Background: the battery tube of an underwater vehicle is held at mid-length by a two-part clamp. This is the lower half, which stands on the bottom panel.

Requirements, in mm from the tube's axis (x across, y along the tube):
- tube 88.9 outside, wrapped in a rubber strip 1 thick and 20 wide
- panel's top face 50 below the axis; four M4 × 20 screws come up through its 12.7 thickness at x ±20, y ±6
- the upper half meets this one at axis height, with two M3 screws on each side at x ±54, y ±6. Its holes are tapped at x +54 and clear at x -54
- tube and battery weigh 2.1 kg in air
- the clamp must grip before the halves touch
- salt water; 500 a year.

The clamp must close on the rubber, not on metal. With a bore of 45.3 mm radius the strip's inner face lies at 44.3 mm, 0.15 mm inside the tube's surface. Each half stops 0.5 mm short of the axis, so a 1 mm gap is left for tightening.

I mill it from aluminium plate, 22 mm wide along the tube, and anodise it. The ring is only 3.2 mm thick, since it carries about 21 N. A solid foot, 52 mm wide, fills the space down to the panel. Its M4 threads have about 9 mm of metal at x ±20 before they break into the bore; the screws reach 7.3 mm and stay clear of the rubber.

The ears are clear at x +54 and tapped at x -54, to match the upper half, so one pair of screws goes in from below and the other from above.

The model, in CadQuery:

```python
"""Battery clamp, lower half. The origin is on the tube's axis; x runs across, y up, and z along the tube (the brief's y)."""

import math

import cadquery as cq

CLEAR = {2: 2.4, 2.5: 2.9, 3: 3.4, 4: 4.5, 5: 5.5, 6: 6.4, 10: 10.2, 12: 12.2}
BATTERY_RISE, CLAMP_W, CLAMP_BORE_R, CLAMP_R, CLAMP_EAR_X, CLAMP_GAP = 50, 22, 45.3, 48.5, 54, 1
CLAMP_FOOT = (40, 12)  # screw pattern

SIDES = (1, -1)

ear, foot = CLAMP_EAR_X + 4.5, CLAMP_FOOT[0] / 2 + 6
clamp = (
    cq.Workplane("XY")
    .circle(CLAMP_R)
    .extrude(CLAMP_W / 2, both=True)
    .union(cq.Workplane("XY").box(2 * ear, 13, CLAMP_W))
    .union(cq.Workplane("XY").box(2 * foot, 2 * BATTERY_RISE, CLAMP_W))
)
clamp = (
    clamp.edges("|Z")
    .filter(lambda e: abs(math.hypot(e.Center().x, e.Center().y) - CLAMP_R) < 0.01 and abs(e.Center().y) > 1)
    .fillet(3.3)
)
clamp = clamp.cut(cq.Workplane("XY").circle(CLAMP_BORE_R).extrude(CLAMP_W, both=True))
clamp = clamp.cut(
    cq.Workplane("XY", origin=(0, -CLAMP_GAP / 2, 0)).box(200, 100, 2 * CLAMP_W, centered=(True, False, True))
)

for side, d in ((1, CLEAR[3]), (-1, 3)):  # one ear is clear, the other tapped M3
    clamp = clamp.cut(
        cq.Workplane("XZ")
        .pushPoints([(side * CLAMP_EAR_X, e * CLAMP_FOOT[1] / 2) for e in SIDES])
        .circle(d / 2)
        .extrude(8)
    )

clamp = clamp.cut(
    cq.Workplane("XZ", origin=(0, -BATTERY_RISE, 0)).rarray(*CLAMP_FOOT, 2, 2).circle(4 / 2).extrude(-14)
)  # M4

result = clamp
```
